This part joins the thigh's adapter to the shank of a powered prosthetic knee, worn outdoors in rain; 150 are needed a year. From the knee axis, leg straight, x forward and z up, it holds a 10 mm shaft turning in bosses 52 mm apart with a 1 mm washer at each, and a 10 mm crank pin at x -14.4, z 19.2, whose rod is 10 mm wide between 1 mm washers and pushes with 5.6 kN; a slider's fork 24.2 mm wide rises to z -5.7, and an adapter plate sits at x 13, z 21.5, with an 18 mm spigot and M5 screws on 16 (along x) by 41 mm. It stops on pads at z 2, from x 16.5 to 30.5, and after bending 120 degrees on upright rubber pads 3.5 mm ahead of the axis, from 13 to 27 mm below it. These give 0.5 mm, and the heel then lands with 20 kN, 30 mm below the axis, on the shank's web, whose upright face is 4 mm ahead of the axis and runs from 11.5 to 41 mm below it.

One block has to carry shaft, crank, adapter and both stops in fixed relation, so I mill it from 7075 and anodise it. Most of its shape is one side outline, extruded 49.8 mm wide: 52 less two washers and 0.2 mm of play.

A slot 12.2 mm wide takes the rod and its washers. It ends 1.5 mm ahead of the knee axis, so that the solid front ties the two cheeks together. Below the axis it widens to 25 mm for the slider's fork, which still leaves about 12 mm of full bore on each side for the pressed shaft. At the crank pin each cheek is 18.8 mm wide: 5,600 / (2 × 18.8 × 10) = 15 MPa.

The metal round the pin is 4.5 mm thick. The nose runs flat at z 2 over the whole pad. The heel is placed by turning its landing face back through 120 degrees, so it meets the upright pads squarely. The fillet between hub and heel is only 3 mm: the 5.5 mm of the outline's other inner corners would touch the web's upper edge at 120 degrees and have to bite about 0.2 mm into it before the heel lands, so the edge would take the load first, at under a third of the lever. At 3 mm it clears the edge by 0.3 mm, and still by more than 0.1 mm when the heel lands.

The part in CadQuery (millimetres):

```python
"""Knee head. Its nose lands on the pads with the leg straight, and its heel at full flexion."""

import math
import cadquery as cq

FULL_FLEXION = 120
CRANK_R, CRANK_START = 24, 37  # radius; degrees behind the shank's axis with the leg straight
SHAFT_D = 10
PIN_D = 10
PRESS = 0.03
LEAD_IN = 0.3
PITCH = {3: 0.5, 4: 0.7, 5: 0.8, 6: 1, 8: 1.25}
HEAD_HALF, HUB_R, LUG_R, HEAD_TOP, HEAD_CHIN, HEAD_NOSE = 24.9, 11, 9.5, 21.5, 2, 34
NOSE_R, NOSE_BREAK, HEAD_FILLET, HEAD_POCKET = 3, 9, 5.5, 12
HEEL_X, HEEL_L = 3.5, 30  # the face that meets the flexion pads, as it lies at full flexion
HEEL_FILLET = 3  # between hub and heel, clear of the web's upper edge when the heel lands
ROD_SLOT, EAR_SLOT, SLOT_FLOOR = 12.2, 25, 1.5
PYRAMID_X = 13
PLATE_L = 34
PYRAMID_SCREWS = (16, 41)
SPIGOT_D = 18
CRANK_AT = (-CRANK_R * math.sin(math.radians(CRANK_START)), CRANK_R * math.cos(math.radians(CRANK_START)))
SIDES = (-1, 1)


def flexed(x, down):
    """The (x, z) point on the head that lies at x, and that far down, at full flexion."""
    bent = math.radians(FULL_FLEXION)
    return (x * math.cos(bent) - down * math.sin(bent), -x * math.sin(bent) - down * math.cos(bent))


def on_edge(point):
    """Selects the edge across the head at an (x, z) point."""
    return cq.selectors.NearestToPointSelector((point[0], 0, point[1]))


heel = flexed(HEEL_X - NOSE_R, HEEL_L)
seat_rear, seat_front = PYRAMID_X - PLATE_L / 2 - 0.5, PYRAMID_X + PLATE_L / 2

# corners where the hub, the lug and the heel meet their neighbours
chin_root = (math.sqrt(HUB_R**2 - HEAD_CHIN**2), HEAD_CHIN)
heel_root = flexed(HEEL_X, math.sqrt(HUB_R**2 - HEEL_X**2))
lug_root = (CRANK_AT[0] + math.sqrt(LUG_R**2 - (HEAD_TOP - CRANK_AT[1]) ** 2), HEAD_TOP)

# the line that touches both lug and heel
turn = math.atan2(heel[1] - CRANK_AT[1], heel[0] - CRANK_AT[0]) - math.acos((LUG_R - NOSE_R) / math.dist(CRANK_AT, heel))
lug_end = (CRANK_AT[0] + LUG_R * math.cos(turn), CRANK_AT[1] + LUG_R * math.sin(turn))
heel_start = (heel[0] + NOSE_R * math.cos(turn), heel[1] + NOSE_R * math.sin(turn))

head = (
    cq.Workplane("XZ")
    .moveTo(*chin_root)
    .lineTo(HEAD_NOSE, HEAD_CHIN)
    .lineTo(HEAD_NOSE, HEAD_TOP - NOSE_BREAK)
    .lineTo(seat_front, HEAD_TOP)
    .lineTo(*lug_root)
    .threePointArc((CRANK_AT[0], CRANK_AT[1] + LUG_R), lug_end)
    .lineTo(*heel_start)
    .threePointArc((heel[0] - NOSE_R, heel[1]), flexed(HEEL_X, HEEL_L))
    .lineTo(*heel_root)
    .threePointArc((0, -HUB_R), chin_root)
    .close()
    .extrude(HEAD_HALF, both=True)
)
head = head.edges(on_edge(chin_root) + on_edge(lug_root)).fillet(HEAD_FILLET)
head = head.edges(on_edge(heel_root)).fillet(HEEL_FILLET)
head = head.edges("|Y").edges(">X").fillet(NOSE_R)

# seat of the pyramid plate
head = head.cut(
    cq.Workplane("XY", origin=(seat_rear, -40, HEAD_TOP))
    .box(seat_front - seat_rear, 80, 40 - HEAD_TOP, centered=False)
)

# slots for the rod and its ears
rod_slot = cq.Workplane("YZ", origin=(SLOT_FLOOR, 0, 0)).rect(ROD_SLOT, 80).extrude(-2 * CRANK_R)
ear_slot = (
    cq.Workplane("YZ", origin=(SLOT_FLOOR, 0, -15))
    .rect(EAR_SLOT, 30)
    .extrude(-2 * CRANK_R)
    .edges("|X")
    .fillet(4.5)
)
head = head.cut(rod_slot).cut(ear_slot)

# shaft and crank pin, reamed from both sides
for side in SIDES:
    face = cq.Plane(origin=(0, side * HEAD_HALF, 0), xDir=(-side, 0, 0), normal=(0, side, 0))
    head = (
        head.copyWorkplane(cq.Workplane(face))
        .pushPoints([(0, 0)])
        .cskHole(SHAFT_D - PRESS, SHAFT_D - PRESS + 2 * LEAD_IN, 90, depth=HEAD_HALF)
        .pushPoints([(-side * CRANK_AT[0], CRANK_AT[1])])
        .cskHole(PIN_D, PIN_D + 2 * LEAD_IN, 90, depth=HEAD_HALF)
    )

# spigot pocket, and M5 threads with their core holes two pitches deeper
head = (
    head.copyWorkplane(cq.Workplane("XY", origin=(PYRAMID_X, 0, HEAD_TOP)))
    .pushPoints([(0, 0)])
    .cskHole(SPIGOT_D, SPIGOT_D + 2 * LEAD_IN, 90, depth=HEAD_POCKET)
    .rarray(*PYRAMID_SCREWS, 2, 2)
    .cboreHole(5 - PITCH[5], 5, 9.6, depth=9.6 + 2 * PITCH[5])
)

result = head
```
